This is the housing of a robot's tool changer, 400 a year; heights run from its front rim, and the robot plate lies at −52.3 mm with six M6 or M8 screws and two 8 mm dowels on a 120.65 circle. In front it centres a 10° tool cone, 105.3 at the mouth, under 17.8 kN; behind, it is the 44.45 mm cylinder for a 44.15 mm piston at 7 bar and holds an M38 × 1 ball cage that pulls 12.9 kN forward at −26 and, in a missed docking, pushes 17.8 kN back on its thread. It carries a 48.15 mm-bore sleeve at −21.5 (four M2 on 56.8), an 83.85 × 3.9 rear cover (six M4 on 71), two guide pins 77.7 apart with 14 mm feet and 13.1 kN each, a 5 mm key shank on 121.4, eight sealed air outlets on 77.7 fed by G1/4 ports, two more such ports that lock and unlock the piston, an M3 plug in the unlock drilling, and a contact block 60.4 from the axis (two 4-40 UNC jack posts 47.04 apart at −15). The dry cone must release; mass matters.

One piece has to hold cone, cylinder and pin seats true to each other and stay light, so I turn it from 7075-T6 billet, then mill and drill it. Hard anodising gives cone and bore a wearing skin. PTFE in the coat should keep friction under tan 10° = 0.176, so that the cone lets go. Half the coat grows outward, so the bore is cut at 44.5. Threads, dowel holes and pin seats are cut to size and must be masked, or the coat closes the holes by 0.05.

The cage pulls on a lip 5.5 thick: 12,900 / (π × 44.5 × 5.5) = 17 MPa in shear. Bending is higher, so its root has a 0.8 radius. In a missed docking the cage's thread alone takes the push, on 2.7 mm of full thread: 17,800 / (π × 38 × 0.875 × 2.7) = 63 MPa in shear, where 7075-T6 breaks at about 330. A 1 mm lead-in at 20° passes the piston's O-ring unharmed.

Each outlet's air line is a radial drilling that meets an axial one, 6.5 across. The cylinder's two lines are 3.3 and 2.5, and the M3 plug shuts the unlock one at the cover's seat, or its air would reach both sides of the piston. The outlets are 3 mm dovetails that keep their seals in. The mounting holes are tapped M8 from behind and counterbored 12.5 from the front for M6, so both screws fit.

CAD program (CadQuery, mm):

```python
"""Body."""

import math
import cadquery as cq


def tan(degrees):
    return math.tan(math.radians(degrees))


def cos(degrees):
    return math.cos(math.radians(degrees))


def polar(diameter, angle):
    return diameter / 2 * math.cos(math.radians(angle)), diameter / 2 * math.sin(math.radians(angle))


EDGE = 0.3  # broken edges
LEAD = 0.5  # lead-in chamfers
REAM_STOCK, REAM_SHORT = 0.2, 0.6  # a reamed hole ends in a short length of its pilot drilling
DRILL_POINT = 140
TAP_DRILL = {2: 1.6, 3: 2.5, 4: 3.3, 6: 5.0, 8: 6.8}
BODY_D = 138.5
BODY_L = 52.3
COAT = 0.05  # hard anodising; half of it grows outward, so cone and cylinder are cut that much over their finished sizes
CONE_GAUGE_D, CONE_ANGLE = 105.3, 10  # finished mouth of the cone that centres the tool half
CONE_D = CONE_GAUGE_D + COAT / cos(CONE_ANGLE)
FLOOR_Z = -31.2
FLOOR_D = CONE_D + 2 * FLOOR_Z * tan(CONE_ANGLE)
BOSS_D = 60.4
BOSS_Z = -21.5
CROWN_D, CROWN_H = 48, 1  # the boss's middle rises under the sleeve
CROWN_Z = BOSS_Z + CROWN_H
FLAT_X, FLAT_Z = 60.4, -22  # seat of the contact block
STEP_X, STEP_Z = 63.2, -31  # shallower step behind it
BOLT_CIRCLE = 120.65
BOLT_ANGLES = range(30, 360, 60)
BOLT_CBORE_D, BOLT_CBORE_DEPTH = 12.5, 12.5  # for M6 socket screws with washers, from the front
BOLT_M, BOLT_THREAD = 8, 16  # the same holes tapped from behind
DOWEL_D, DOWEL_DEPTH, DOWEL_ANGLES = 8, 12, (120, 300)  # H7 for ISO 8734 dowels
BORE_D = 44.45  # coated and honed
BORE_CUT_D = BORE_D + COAT
LIP_Z, LIP_R = -26, 0.8  # shoulder that takes the tool's pull, and the radius at its root
CAGE_M = 38
SEAT_D, SEAT_Z = 39.1, -23.8  # plain bore behind the thread, for the cage's O-ring
BORE_LEAD, SEAL_LEAD_ANGLE = 1, 20  # unbroken lead-in for the O-rings
RECESS_D, RECESS_DEPTH = 84, 4  # for the rear cover
RECESS_Z = RECESS_DEPTH - BODY_L
GLAND_D, GLAND_W, GLAND_DEPTH = 59, 2.2, 1.15  # groove of the cover's O-ring
PORT_D = 13.157
PORT_DRILL = 11.8
PORT_THREAD, PORT_DEPTH = 11, 13.5
PORT_MOUTH_D = 13.6
PORT_Z = -39.4
USER_ANGLES = [first + 30 * k for first in (45, 225) for k in range(4)]
LOCK_ANGLE, UNLOCK_ANGLE = 165, 195
OUTLET_CIRCLE = 77.7  # air outlets and guide pins
PASSAGE_D = 6.5
OUTLET_DEPTH = 11.7
PLUG_M = 3
PLUG_THREAD = 5.5
FEED_D, RISER_D, FEED_CIRCLE = TAP_DRILL[4], TAP_DRILL[PLUG_M], 50.4  # radial and axial drillings to the two ends of the cylinder
INLET_D, INLET_Z, INLET_W = 12, -28, 1.5  # keyseat that lets the unlock air in, where no seal passes
LOCK_DEPTH, UNLOCK_DEPTH = 10.9, INLET_Z - RECESS_Z  # from the cover's seat
SEAL_SEAT_D, SEAL_SEAT_DEPTH = 11.4, 3
SEAL_SEAT_ANGLE = 82  # a dovetail keeps the seal in
SEAL_FLOOR_D = SEAL_SEAT_D + 2 * SEAL_SEAT_DEPTH / tan(SEAL_SEAT_ANGLE)
COVER_CIRCLE = 71
COVER_M = 4
COVER_THREAD = 13.4
COVER_DRILL = 14.6
SLEEVE_CIRCLE, SLEEVE_ANGLES = 56.8, range(0, 360, 90)
SLEEVE_M = 2
SLEEVE_THREAD, SLEEVE_DRILL = 4.8, 5.6
GUIDE_D = 8
GUIDE_ANGLES = (0, 180)
FOOT_D = 14
FOOT_Z = FLOOR_Z - 1.5
GUIDE_HOLE_D, GUIDE_HOLE_CSK_D = GUIDE_D + 0.1, 9.5  # through the floor
KEY_CIRCLE, KEY_ANGLE = 121.4, 180
KEY_SHANK_D = 5
KEY_DEPTH = 10
DSUB_SPAN = 47.04
DSUB_Z = -15
POST_D = 2.845
POST_TAP_DRILL = 2.25
POST_THREAD = 5
POST_DRILL = 6.5
CYLINDER_LINE = [
    (RECESS_D + 2 * LEAD, -BODY_L), (RECESS_D, LEAD - BODY_L), (RECESS_D, RECESS_Z),
    (BORE_CUT_D + 2 * BORE_LEAD * tan(SEAL_LEAD_ANGLE), RECESS_Z), (BORE_CUT_D, RECESS_Z + BORE_LEAD), (BORE_CUT_D, LIP_Z),
    (SEAT_D + 2 * EDGE, LIP_Z), (SEAT_D, LIP_Z + LEAD), (SEAT_D, SEAT_Z), (CAGE_M, SEAT_Z), (CAGE_M, CROWN_Z)]
BOSS_LINE = [(CROWN_D - 2 * EDGE, CROWN_Z), (CROWN_D, CROWN_Z - EDGE), (CROWN_D, BOSS_Z), (BOSS_D, BOSS_Z), (BOSS_D, FLOOR_Z)]
CONE_LINE = [(CONE_D + 2 * EDGE, 0), (CONE_D - 2 * EDGE * tan(CONE_ANGLE), -EDGE), (FLOOR_D, FLOOR_Z)]


def turned(outline):
    """A turned piece, from the diameters and heights of its half section."""
    return (
        cq.Workplane("XZ")
        .polyline([(d / 2, z) for d, z in outline])
        .close()
        .revolve(360, (0, 0), (0, 1))
    )


def around(diameter, angles, z=0):
    """Places on a circle, on a face that looks toward the tool."""
    return [cq.Location((*polar(diameter, angle), z)) for angle in angles]


def behind(diameter, angles, z):
    """Places on a circle, on a face that looks toward the robot."""
    return [place * cq.Location((0, 0, 0), (1, 0, 0), 180) for place in around(diameter, angles, z)]


def radial(diameter, angles, z):
    """Places on a cylinder, looking outward."""
    return [cq.Location((0, 0, 0), (0, 0, 1), angle) * cq.Location((diameter / 2, 0, z), (0, 1, 0), 90)
            for angle in angles]


def drilling(diameter, depth):
    """The room that a drill leaves, with its point."""
    return turned([(0, 0), (diameter, 0), (diameter, -depth), (0, -depth - diameter / 2 / tan(DRILL_POINT / 2))]).val()


outside = [(BODY_D - 2 * EDGE, 0), (BODY_D, -EDGE), (BODY_D, EDGE - BODY_L), (BODY_D - 2 * EDGE, -BODY_L)]
gland = (
    cq.Workplane("XY", origin=(0, 0, RECESS_Z))
    .circle(GLAND_D / 2)
    .circle(GLAND_D / 2 - GLAND_W)
    .extrude(GLAND_DEPTH)
)
body = (
    turned(outside + CYLINDER_LINE + BOSS_LINE + CONE_LINE[::-1])
    .edges("%CIRCLE")
    .filter(lambda e: abs(e.radius() - BORE_CUT_D / 2) < 0.01 and abs(e.Center().z - LIP_Z) < 0.01)
    .fillet(LIP_R)
    .copyWorkplane(cq.Workplane("XY"))
    .cut(gland)
)

# Stepped flat for the contact block, with the jack posts' threads
for x, z in ((FLAT_X, FLAT_Z), (STEP_X, STEP_Z)):
    body = body.cut(
        cq.Workplane("XY").box(BODY_D, BODY_D, BODY_L, centered=(False, True, False)).translate((x, 0, z))
    )
posts = [cq.Location((FLAT_X, side * DSUB_SPAN / 2, DSUB_Z), (0, 1, 0), 90) for side in (-1, 1)]
body = (
    body.pushPoints(posts).cskHole(POST_D, POST_D + 2 * EDGE, 90, POST_THREAD)
    .pushPoints(posts).hole(POST_TAP_DRILL, POST_DRILL)
)

# Mounting holes and dowel holes
dowels = behind(BOLT_CIRCLE, DOWEL_ANGLES, -BODY_L)
body = (
    body.pushPoints(around(BOLT_CIRCLE, BOLT_ANGLES))
    .cboreHole(TAP_DRILL[BOLT_M], BOLT_CBORE_D, BOLT_CBORE_DEPTH)
    .pushPoints(behind(BOLT_CIRCLE, BOLT_ANGLES, -BODY_L))
    .cskHole(BOLT_M, BOLT_M + 2 * EDGE, 90, BOLT_THREAD)
    .pushPoints(dowels).cskHole(DOWEL_D, DOWEL_D + 2 * EDGE, 90, DOWEL_DEPTH)
    .pushPoints(dowels).hole(DOWEL_D - REAM_STOCK, DOWEL_DEPTH + REAM_SHORT)
)

# Seats of the pins, threads for sleeve and cover
key = around(KEY_CIRCLE, [KEY_ANGLE])
sleeve_screws = around(SLEEVE_CIRCLE, SLEEVE_ANGLES, BOSS_Z)
cover_screws = behind(COVER_CIRCLE, BOLT_ANGLES, RECESS_Z)
body = (
    body.pushPoints(behind(OUTLET_CIRCLE, GUIDE_ANGLES, -BODY_L))
    .cskHole(FOOT_D, FOOT_D + 2 * EDGE, 90, FOOT_Z + BODY_L)
    .pushPoints(behind(OUTLET_CIRCLE, GUIDE_ANGLES, FOOT_Z))
    .cskHole(GUIDE_HOLE_D, GUIDE_HOLE_CSK_D, 90, FLOOR_Z - FOOT_Z)
    .pushPoints(key).cskHole(KEY_SHANK_D, KEY_SHANK_D + 2 * EDGE, 90, KEY_DEPTH)
    .pushPoints(key).hole(KEY_SHANK_D - REAM_STOCK, KEY_DEPTH + REAM_SHORT)
    .pushPoints(sleeve_screws).hole(SLEEVE_M, SLEEVE_THREAD)
    .pushPoints(sleeve_screws).hole(TAP_DRILL[SLEEVE_M], SLEEVE_DRILL)
    .pushPoints(cover_screws).cskHole(COVER_M, COVER_M + 2 * EDGE, 90, COVER_THREAD)
    .pushPoints(cover_screws).hole(TAP_DRILL[COVER_M], COVER_DRILL)
)

# Ten ports; eight lead to the outlets in the floor
ports = radial(BODY_D, [*USER_ANGLES, LOCK_ANGLE, UNLOCK_ANGLE], PORT_Z)
outlets = around(OUTLET_CIRCLE, USER_ANGLES, FLOOR_Z)
seal_seat = cq.Solid.makeCone(SEAL_FLOOR_D / 2, SEAL_SEAT_D / 2, SEAL_SEAT_DEPTH, cq.Vector(0, 0, -SEAL_SEAT_DEPTH))
outlet = drilling(PASSAGE_D, OUTLET_DEPTH)
body = (
    body.pushPoints(ports).cskHole(PORT_D, PORT_MOUTH_D, 90, PORT_THREAD)
    .pushPoints(ports).hole(PORT_DRILL, PORT_DEPTH)
    .pushPoints(radial(BODY_D, USER_ANGLES, PORT_Z)).hole(PASSAGE_D, (BODY_D - OUTLET_CIRCLE) / 2)
    .pushPoints(outlets).cutEach(lambda place: seal_seat.moved(place), True)
    .pushPoints(outlets).cutEach(lambda place: outlet.moved(place), True)
)

# Lock air goes behind the piston, unlock air through a keyseat in front of it
lock_riser = drilling(RISER_D, LOCK_DEPTH)
unlock_riser = drilling(RISER_D, UNLOCK_DEPTH)
body = (
    body.pushPoints(radial(BODY_D, [LOCK_ANGLE, UNLOCK_ANGLE], PORT_Z)).hole(FEED_D, (BODY_D - FEED_CIRCLE) / 2)
    .pushPoints(behind(FEED_CIRCLE, [LOCK_ANGLE], RECESS_Z))
    .cutEach(lambda place: lock_riser.moved(place), True)
    .pushPoints(behind(FEED_CIRCLE, [UNLOCK_ANGLE], RECESS_Z)).hole(PLUG_M, PLUG_THREAD)
    .pushPoints(behind(FEED_CIRCLE, [UNLOCK_ANGLE], RECESS_Z))
    .cutEach(lambda place: unlock_riser.moved(place), True)
    .pushPoints(around(FEED_CIRCLE - INLET_D, [UNLOCK_ANGLE], INLET_Z)).hole(INLET_D, INLET_W)
)

result = body
```
